- Middle length of the blowing nozzle on a frost protection heater. It carries 1.2 kg/s of air at about 80 °C.
- Measured along the nozzle's axis from the end of the funnel before it:
  - funnel: sixteen-sided, 146.5 across its flats inside at this end; the tube enters it by 8;
  - end piece: a round sheet tube, 143.4 outside, which enters from the far end by 15. The far end lies at 283.
- The funnel carries tube and end piece freely, with no support below.
- The whole nozzle is lifted off by hand for transport, so it should be light.
- Rain, sun, and hot air inside.
- 200 a year, no tooling.

Both neighbours are slip fits, so the tube's two diameters follow from them, and one sheet gauge has to serve both. With 1.21 mm DC01, an outside of 146 goes into the funnel with 0.25 mm all round. The bore is then 143.6, which takes the end piece with 0.1 mm all round. The laps centre the pieces, but the short one in the funnel doesn't hold the tube straight: with 0.5 mm of play over 8 it can lean by about 0.5 / 8, which is 18 mm over the 283 in the open. So the welder needs a simple jig that keeps funnel and tube in line until they are tacked.

The length is 291 mm: 283 in the open and 8 in the funnel. The blank is laser-cut, rolled and seam welded. The seam is ground flush outside over the 8 in the funnel and inside over the 15 that take the end piece, as a bead would not pass such narrow gaps. The nozzle is powder coated once it is complete.

Bought tube of this size usually has a thicker wall. At 1.21 mm this length weighs π x 144.8 x 1.21 x 291 x 7.85e-6 = 1.3 kg, which suits a nozzle that is lifted by hand. The air moves through it at 1.2 / 0.0162 = 74 m/s, so the bore stays smooth, with no ribs or screws.

CAD program (OpenSCAD, mm):

```openscad
// Nozzle tube, along x: it begins at x = 0 inside the funnel, whose end lies at x = -8, and its far end lies at x = -291.

$fn = 240;

SKIN = 1.21;
NOZZLE_D = 146;
NOZZLE_SEAM = -968;
NOZZLE_NECK = -685;
NOZZLE_LAP = 8;
eps = 0.01;

// Extrudes a section drawn in y and z.
module along_x(xs) {
    translate([xs[0], 0, 0])
        rotate([90, 0, 90])
            linear_extrude(height = xs[1] - xs[0])
                children();
}

module annulus(outer, inner) {
    difference() {
        circle(d = outer);
        circle(d = inner);
    }
}

along_x([NOZZLE_SEAM - NOZZLE_NECK - NOZZLE_LAP, 0])
    annulus(NOZZLE_D, NOZZLE_D - 2 * SKIN);
```
